Two pairs of hoist ropes meet a crane's grab through this rocking beam, which shares the load between them. It turns on a 60 mm pin between two lugs 62 mm apart, up to 10 degrees each way; the grab's lid lies 195 mm below the pin's axis. From that axis, the rope links attach at 390 mm to either side and 230 mm up. Their jaws are also 62 mm wide, with bolts of 55.4 mm and 115 mm of room above the bolt's centre. The hoist lifts 8 t in all, thousands of times a week, in wet refuse. One a crane, so 30 a year.

Both the lugs and the link jaws are 62 mm wide, so a single plate of 60 mm fits all three joints with 1 mm on each side. It needs no welds, which matters in a part that is loaded at every lift. I flame-cut it from S355, then drill and bore the holes.

Each link pulls 39 kN at 390 mm, so the middle sees 15.3 kN m. The plate is about 417 mm deep there, less the bush's hole, and the stress at its lower edge is 12 MPa. The pin bears on its bush with 78,500/(60 × 60) = 22 MPa.

So strength isn't the limit; the joints set the thickness. The lower edge slopes up from the pin to the ends, which saves weight and leaves more room over the lid as the beam rocks. The link holes are 56 mm, and every corner is rounded. At about 120 kg it is heavy for its load, and pockets could lighten it.

The beam rocks at every lift. Steel on steel, with no grease, a plain 60 mm hole would wear in wet refuse and could seize on the pin. So the middle hole is 75 mm, for a pressed-in bronze bush, 60 mm inside and 60 mm long. That costs little: with the plain hole, the stress at the lower edge would be 11 MPa. The grease comes through the pin. I ask its designer for an M6 nipple in one end, a 5 mm drilling from there to the pin's middle, and a 5 mm cross drilling that comes out level on both sides, clear of the loaded underside.

CAD program (CadQuery, mm):

```python
"""Crosshead. It rocks on the head, so that both pairs of ropes carry alike."""

import cadquery as cq

SIDES = (-1, 1)
BUSH_D = 75  # a bronze bush is pressed in, and runs on the pin of 60
LINK_X = 390
LINK_UP = 230
LINK_HOLE = 56
CROSSHEAD_T = 60


def lug(corners, thickness, rounds, holes):
    """A plate whose corners are rounded by the given radii."""
    part = (
        cq.Workplane("XY", origin=(0, 0, -thickness / 2))
        .polyline(corners)
        .close()
        .extrude(thickness)
    )
    for k, radius in rounds.items():
        corner = cq.selectors.NearestToPointSelector((*corners[k], 0))
        part = part.edges("|Z").edges(corner).fillet(radius)
    for x, y, d in holes:
        part = part.faces(">Z").workplane(origin=(x, y, 0)).hole(d)
    return part


half = [(LINK_X + 75, LINK_UP - 60), (LINK_X + 75, LINK_UP + 80)]
corners = [(0, -125), *half, *[(-x, y) for x, y in half[::-1]]]
holes = [(0, 0, BUSH_D)] + [(side * LINK_X, LINK_UP, LINK_HOLE) for side in SIDES]

result = lug(corners, CROSSHEAD_T, {0: 100, 1: 70, 2: 70, 3: 70, 4: 70}, holes)
```
